- Front skin of a round floor robot: takes knocks, shifts 4 mm rearward to report them, and yaws up to 2°.
- Datum: floor under the body's centre; x right, y ahead, z up, in mm.
- Behind it: chassis wall, radius 149 about y = 3.5, top at z = 29; raised deck, radius 119, top at z = 80.
- Side shells end at the rim at y = −2, slanted 18.5°.
- Under the skin's top band: a step, top at z = 74.5, with a rail at (±132, 34) on each side, top at z = 76.5, on which the skin's ends slide.
- Two sprung lever tips, radius 4, at x ±72, y 135.3, z 35, push forward with 1.5 N each.
- A sensor board with its top at z = 58.6 hangs at (±15, 136) and (±110, 86). Its infrared sensors look out at z = 60.6, up to 56° to the right and 38° to the left.
- A 20 mm receiver cap stands at y = 147.
- A carrier under the sensor board, on the same four screws, slides on two fixed sleeves at (±28, 117) and so holds the skin to the robot.
- Hits: 2.75 kg at 0.28 m/s.
- Room: radius 180, height 100.
- 50,000 a year, indoors.

The energy of a hit is ½ x 2.75 x 0.28² = 0.11 J. The levers absorb little of that over 4 mm, so the skin must end its stroke on something solid. Six ribs inside it stop 4 mm ahead of the chassis wall. Their upper parts reach over the wall at z = 29.1, so a low push can't pitch the skin.

I mould it in ABS for toughness, 2.5 mm thick, with an outer radius of 160. The top band starts about 7 mm ahead of the deck and the ends stand 7.9 mm ahead of the side shells, so both stay clear over the 4 mm stroke. Yaw takes more: at 2° about the far sleeve, the near end swings 6.5 mm back and 4 mm inward, where the slanted side shell stands 1.3 mm further ahead. That leaves 7.9 − 6.5 − 1.3 = 0.1 mm, so a hard knock on the side can end on the side shell instead of the ribs.

Opaque ABS would blind the sensors. Two openings take separate windows, each bonded into a rebate that is 2.5 mm wide, and wider at its far end. A short rib meets each lever tip with a face slanted 30°, so a knock from the side also turns the lever. Four bosses carry the sensor board and take the carrier's screws.

CAD program (FreeCAD, mm):

```python
"""Bumper."""

import math
import FreeCAD as App
import Part
from FreeCAD import Vector

RIM = 160
INNER_RIM = 149
WALL = 2.5
DECK = 80
FRONT_WALL_TOP = 29
FRONT_SHIFT = 3.5                                 # the wall behind the bumper stands this far forward
DRAFT = 0.6
BUMPER_END = 6.5
END_SLANT = 18.5
SIDES = (1, -1)
BOARD_T = 1.6
BUMPER_INNER, BUMPER_TOP, BUMPER_UNDER, BUMPER_SHOULDER, BUMPER_TRAVEL = 126, 79, 16, 17, 4
WINDOW_ARC, WINDOW_ARC_Y, WINDOW_END, WINDOW_SILL = 170.5, -30, 66, 46
WINDOW_LAP, WINDOW_LAP_END = 2.5, 6               # the panes lie in a rebate: its width, and its degrees at their far ends
CAP_Y, CAP_R, NOSE_R, NOSE_SEAM = 147, 10, 14, 16.5
SENSOR_BOARD_UNDER = 57
CARRIER_SCREWS = [(15, 136), (110, 86)]
LEVER_TIP = (72, 135.3)
LEVER_TIP_R, PUSHER_X, PUSHER_TURN = 4, 69.6, 30  # the bumper's rib at each lever's tip, and the slant of its end
BUMPER_STOPS = (23, 50, 80)
PILOT = {2: 1.5, 2.2: 1.75, 2.6: 2.05, 2.9: 2.3}

Z = Vector(0, 0, 1)


def polar(r, angle, about=(0, 0)):
    return about[0] + r * math.cos(math.radians(angle)), about[1] + r * math.sin(math.radians(angle))


def both(*spots):
    """Each spot on the right side and on the left."""
    return [(s * x, y) for x, y in spots for s in SIDES]


def lean(height):
    return height * math.tan(math.radians(DRAFT))


def arc(r, start, end, about, z):
    return Part.Arc(*[Vector(*polar(r, a, about), z) for a in (start, (start + end) / 2, end)]).toShape()


def polyline(z, *points):
    return Part.makePolygon([Vector(x, y, z) for x, y in points])


def mirrored(shape):
    """The shape and its twin on the left side."""
    return [shape, shape.mirror(Vector(0, 0, 0), Vector(1, 0, 0))]


def block(x0, x1, y0, y1, z0, z1):
    """A block from z0 to z1, narrowing toward z1 by the draft."""
    wires = []
    for z, d in ((z0, 0), (z1, lean(abs(z1 - z0)))):
        wires.append(polyline(z, (x0 + d, y0 + d), (x1 - d, y0 + d), (x1 - d, y1 - d), (x0 + d, y1 - d), (x0 + d, y0 + d)))
    return Part.makeLoft(wires, True, True)


def cone(r, z0, z1, at=(0, 0), way=-1):
    """A disc drawn down from z0 to z1, narrowing by the draft, or widening if way is 1."""
    return Part.makeCone(r, r + way * lean(z0 - z1), z0 - z1, Vector(*at, z0), -Z)


def rounded_cone(r0, r1, z0, z1, r=0):
    """A cone with its top edge rounded."""
    solid = Part.makeCone(r0, r1, z1 - z0, Vector(0, 0, z0))
    if r:
        solid = solid.makeFillet(r, [e for e in solid.Edges if e.CenterOfMass.z > z1 - 0.01])
    return solid


def bosses(screw, spots, root, top, floor):
    """Screw bosses from root to top, and their bores for thread-forming screws, cored down to floor."""
    pads, bores = [], []
    r, lead = (PILOT[screw] + 0.05) / 2, 0.2
    for spot in spots:
        pads.append(cone(screw + 0.1 + lean(root - top), root, top, spot))
        bores.append(Part.makeCone(r + lead, r, lead, Vector(*spot, top)))
        bores.append(Part.makeCone(r, r - lean(floor - top), floor - top - lead, Vector(*spot, top + lead)))
    return pads, bores


def bumper_ring(w=0):
    foot = BUMPER_UNDER - bool(w)
    return rounded_cone(RIM - w, RIM - w - lean(BUMPER_TOP - foot), foot, BUMPER_TOP - w, BUMPER_SHOULDER - w)


def bumper_body(w=0):
    foot = BUMPER_UNDER - bool(w)
    nose = rounded_cone(NOSE_R - w, NOSE_R - w - lean(BUMPER_TOP - foot), foot, BUMPER_TOP - w, 0 if w else 2)
    nose = nose.rotated(Vector(0, 0, 0), Z, -90).translated(Vector(0, CAP_Y, 0))
    return bumper_ring(w).fuse(nose).removeSplitter()


def plan(inset, z):
    """The outline between the slanted ends and the inner arc, with rounded corners."""
    r = 7
    inner = BUMPER_INNER - 0.6
    slant = math.radians(END_SLANT)
    # The centre of the corner's rounding: r above the slanted end and r outside the inner arc
    up = RIM * math.sin(slant) + (BUMPER_END - 0.6) * math.cos(slant) + r
    along = math.sqrt((inner + r) ** 2 - up ** 2)
    x = up * math.sin(slant) + along * math.cos(slant)
    y = up * math.cos(slant) - along * math.sin(slant)
    a = math.degrees(math.atan2(y, x))
    edges = [
        arc(r - inset, 270 - END_SLANT, 180 + a, (x, y), z),
        arc(inner + inset, a, 180 - a, (0, 0), z),
        arc(r - inset, -a, END_SLANT - 90, (-x, y), z),
    ]
    sx, sy = polar(r - inset, 270 - END_SLANT, (x, y))
    ox, oy = polar(50, -END_SLANT, (sx, sy))
    edges += polyline(z, (-sx, sy), (-ox, oy), (-ox, 170), (ox, 170), (ox, oy), (sx, sy)).Edges
    return Part.Wire(edges)


def window_outline(inset, z):
    """What lies outside the seam on the right, running on past the window's end."""
    r = 8
    # The centre of the rounding between the window's arc and the nose
    d = CAP_Y - WINDOW_ARC_Y
    y = ((WINDOW_ARC + r) ** 2 - (NOSE_SEAM + r) ** 2 + d ** 2) / (2 * d)
    x = math.sqrt((WINDOW_ARC + r) ** 2 - y ** 2)
    at_arc = math.degrees(math.atan2(y, x))
    at_nose = math.degrees(math.atan2(y - d, x))
    edges = [
        arc(NOSE_SEAM + inset, 60, at_nose, (0, CAP_Y), z),
        arc(r - inset, 180 + at_nose, 180 + at_arc, (x, WINDOW_ARC_Y + y), z),
        arc(WINDOW_ARC + inset, at_arc, 25, (0, WINDOW_ARC_Y), z),
    ]
    start = polar(NOSE_SEAM + inset, 60, (0, CAP_Y))
    end = polar(WINDOW_ARC + inset, 25, (0, WINDOW_ARC_Y))
    edges += polyline(z, end, (260, end[1]), (260, 260), (start[0], 260), start).Edges
    return Part.Wire(edges)


def window_cutter(lap=False):
    """What lies outside the seam on the right, from the nose to the window's end; with lap, only the opening inside the rebate."""
    inset, sill = (WINDOW_LAP, WINDOW_SILL + WINDOW_LAP) if lap else (0, WINDOW_SILL)
    top = DECK + 2
    outside = Part.makeLoft([window_outline(inset, top), window_outline(inset + lean(top - sill), sill)], True, True)
    end = 90 - WINDOW_END + lap * WINDOW_LAP_END
    sector = block(0, 400, 0, 300, top, sill)
    sector.Placement = App.Placement(Vector(0, 0, 0), App.Rotation(Z, end))
    return outside.common(sector)


def bumper_ribs(ahead, top, under):
    """Ribs under the windows, which end this far ahead of the front wall of the chassis."""
    chassis = cone(INNER_RIM - 0.25, top, under, (0, FRONT_SHIFT + ahead), 1)
    rim = cone(RIM - 2, top, under)
    ribs = []
    for x in BUMPER_STOPS:
        rib = block(x - 0.9, x + 0.9, INNER_RIM - 30, INNER_RIM + 30, top, under)
        ribs += mirrored(rib.cut(chassis).common(rim))
    return ribs


def bumper_pushers(top, under):
    """A rib at each lever's tip. Its end faces outward, so that a knock on the side turns the lever almost as far as one on the nose."""
    ahead = block(-20, 20, LEVER_TIP_R, 20, top, under)
    ahead.Placement = App.Placement(Vector(*LEVER_TIP, 0), App.Rotation(Z, PUSHER_TURN))
    rib = block(PUSHER_X - 1.1, PUSHER_X + 1.1, INNER_RIM - 20, INNER_RIM + 20, top, under)
    return mirrored(rib.common(ahead).common(cone(RIM - 2, top, under)))


p = bumper_body().cut(bumper_body(WALL))
p = p.common(Part.makeLoft([plan(0, BUMPER_UNDER), plan(lean(DECK - BUMPER_UNDER), DECK)], True, True))
for cutter in (window_cutter(lap=True), window_cutter().cut(bumper_ring(WALL / 2 + 0.05))):
    for side in mirrored(cutter):
        p = p.cut(side)
p = p.removeSplitter()

# The ribs take a knock into the front wall of the chassis, and ride on its top, so that a low push can't pitch the bumper
rib_top = WINDOW_SILL + WINDOW_LAP
p = p.fuse(bumper_ribs(BUMPER_TRAVEL, rib_top, BUMPER_UNDER)).removeSplitter()
p = p.fuse(bumper_ribs(-WALL, rib_top, FRONT_WALL_TOP + 0.1)).removeSplitter()
p = p.fuse(bumper_pushers(rib_top, FRONT_WALL_TOP + 0.1)).removeSplitter()

p = p.cut(Part.makeCylinder(CAP_R, DECK - BUMPER_TOP + WALL, Vector(0, CAP_Y, BUMPER_TOP - WALL)))
pads, bores = bosses(2.6, both(*CARRIER_SCREWS), BUMPER_TOP - 1.5, SENSOR_BOARD_UNDER + BOARD_T, BUMPER_TOP - WALL)
p = p.fuse(pads).removeSplitter()
for bore in bores:
    p = p.cut(bore)

result = p.removeSplitter()
Part.show(result)
```
